- Two of these guide the turning nose leg of a small UAV, one 70 above the other.
- Datum: the leg's axis; y aft.
- Leg: steel tube, 16 in diameter, turning 32° each way.
- Support: a plywood bulkhead, 6 thick, with its rear face at y = -19.
- Just below the upper block, a tray is cut away 35 to each side and 16 behind the axis.
- A collar of 28 outside diameter on the tube bears on the lower block from below.
- Hard landing: 300 N upwards at the wheels, which then trail up to 91 behind the axis. That is 27 N·m, or 390 N sideways on each block.
- Dust and damp; no greasing.
- 40 a year.

The block is bearing and bracket in one, and nobody will grease it. Acetal runs dry on steel, takes up little water and mills cleanly, so no separate bush is needed.

It measures 54 × 32 × 12 mm. With a height of 12 mm the tube presses on it with 390 / (16 × 12) = 2 MPa. The collar's 300 N spreads over a ring of about 370 mm², 0.8 MPa. Both are low for acetal.

The bore is reamed to 16.2 mm, so the tube still turns freely when the two blocks are slightly out of line. The back is flat against the bulkhead, and the front leaves 4.9 mm of wall behind the tube.

Two 4.5 mm holes run from front to back, 20 mm to each side of the axis, for M4 bolts through the bulkhead. They keep nearly 10 mm of material between bolt and bore.

CAD program (build123d, mm):

```python
"""Steering block."""

from build123d import *

FRAME_T = 6
BULKHEAD_Y = -420
STRUT_Y = -398
NOSE_TUBE = 16
STEERING_BLOCK = (54, 32, 12)
BLOCK_BOLT_X = 20
CUT = Mode.SUBTRACT


def aim(point, z_dir, x_dir=None):
    """The place at a point with its z along a direction."""
    z_dir = Vector(z_dir).normalized()
    if x_dir is not None:
        x_dir = Vector(x_dir) - z_dir * Vector(x_dir).dot(z_dir)
    return Plane(origin=point, x_dir=x_dir, z_dir=z_dir).location


HOLE_LEAD = 6  # a drill starts this far off the face


def drills(holes):
    """The room that each drill sweeps."""
    return [Solid.make_cylinder(d / 2, depth + HOLE_LEAD, Plane(place * Pos(0, 0, -depth))) for place, d, depth in holes]


BLOCK_BACK = BULKHEAD_Y + FRAME_T / 2 - STRUT_Y
STEERING_BORE = NOSE_TUBE + 0.2
STEERING_BLOCK_HOLES = [(aim((s * BLOCK_BOLT_X, BLOCK_BACK, 0), (0, -1, 0)), 4.5, STEERING_BLOCK[1] + 2) for s in (1, -1)]


def steering_block_outline():
    with BuildSketch() as outline:
        with Locations((0, BLOCK_BACK)):
            RectangleRounded(*STEERING_BLOCK[:2], 2, align=(Align.CENTER, Align.MIN))
    return outline.sketch


outline = steering_block_outline()
with BuildPart() as block:
    extrude(outline, STEERING_BLOCK[2] / 2, both=True)
    Cylinder(STEERING_BORE / 2, STEERING_BLOCK[2], mode=CUT)
    add(drills(STEERING_BLOCK_HOLES), mode=CUT)

result = block.part
```
